Idler gear for a 10:1 planetary stage; three share the load.

- Centre 6.75 mm from the stage's axis.
- Sun: 9 teeth, module 0.3, 20°, profile shift +0.5, tip diameter 3.5 mm.
- Fixed ring: 81 teeth, shift −0.5, tip diameter 23.6 mm, root diameter 24.75 mm.
- Both mates have 0.03 mm of backlash allowance; the mesh needs 0.06 mm.
- It carries two pressed-in sintered bushes, 5.02 mm outside and 4 mm long, end to end, on a 3 mm pin.
- The space between its thrust washers is 8.2 mm, of which 0.2 mm is end play.
- Load: 37 N at each mesh, up to 111 N if one gear takes everything; 405 rpm on the pin.
- Greased for life. Yearly need: 15,000.

With 9 and 81 teeth on one axis, the idler has (81 − 9) / 2 = 36. Its profile shift of −0.5 balances the sun's, so the 6.75 mm centre distance stays standard.

Both flanks of every tooth work, one side on the sun and the other on the ring, at small contact areas. I therefore use 16MnCr5: turned, hobbed, case hardened, then ground in the bore and on both faces.

The tip diameter is 11.1 mm and leaves 0.075 mm at the ring's root. Teeth are thinned by 0.03 mm, which completes the backlash. The width is 8 mm, equal to the two bushes and 0.2 mm less than the space. A 5 mm bore holds the bushes with 0.02 mm of press and leaves 2.4 mm of steel under the 9.75 mm root. Chamfers lead the bushes in and help the teeth to mesh at assembly.

CAD program (build123d, mm):

```python
"""Planet."""

from math import acos, cos, degrees, pi, radians, sin, tan
from build123d import *

lead_in = 0.3
module, pressure_angle, shift, tooth_thinning = 0.3, 20, 0.5, 0.03
planet_teeth = 36
planet_d = module * (planet_teeth + 2 - 2 * shift)
planet_root_d = module * (planet_teeth - 2.5 - 2 * shift)
planet_width = 8
planet_bore = 5


def polar(r, angle):
    return r * cos(radians(angle)), r * sin(radians(angle))


def sleeve_section(bore, outside, length, edge, z=0):
    """A plain ring's section, with its four edges broken."""
    with BuildSketch(Plane.XZ) as section:
        with Locations((bore / 2, z)):
            Rectangle((outside - bore) / 2, length, align=Align.MIN)
        if edge:
            chamfer(section.vertices(), edge)
    return section.sketch


def flank(teeth, profile_shift, thinning, r):
    """Degrees from the middle of an involute tooth to its flank at radius r."""
    alpha, pitch_r = radians(pressure_angle), module * teeth / 2
    at_r = acos(min(pitch_r * cos(alpha) / r, 1))
    thickness = module * (pi / 2 + 2 * profile_shift * tan(alpha)) - thinning
    return degrees(thickness / (2 * pitch_r) + tan(alpha) - alpha - tan(at_r) + at_r)


def gear_outline(teeth, profile_shift, thinning, root_d, tip_d):
    """Spur teeth, the first of them on +x."""
    root, tip, pitch = root_d / 2, tip_d / 2, 360 / teeth
    foot = max(root, module * teeth / 2 * cos(radians(pressure_angle)))
    half = {r: flank(teeth, profile_shift, thinning, r) for r in (foot, (foot + tip) / 2, tip)}
    with BuildLine() as tooth:
        for side in (-1, 1):
            ThreePointArc(*(polar(r, side * angle) for r, angle in half.items()))
            if foot > root:
                Line(polar(root, side * half[foot]), polar(foot, side * half[foot]))
        CenterArc((0, 0), tip, -half[tip], 2 * half[tip])
        CenterArc((0, 0), root, half[foot], pitch - 2 * half[foot])
    with BuildSketch() as outline:
        add(Face(Wire([edge.rotate(Axis.Z, k * pitch) for k in range(teeth) for edge in tooth.edges()])))
    return outline.sketch


with BuildPart() as planet:
    extrude(gear_outline(planet_teeth, -shift, tooth_thinning, planet_root_d, planet_d), planet_width)
    revolve(sleeve_section(planet_bore, planet_d + 0.1, planet_width, lead_in), Axis.Z, mode=Mode.INTERSECT)

result = planet.part
```
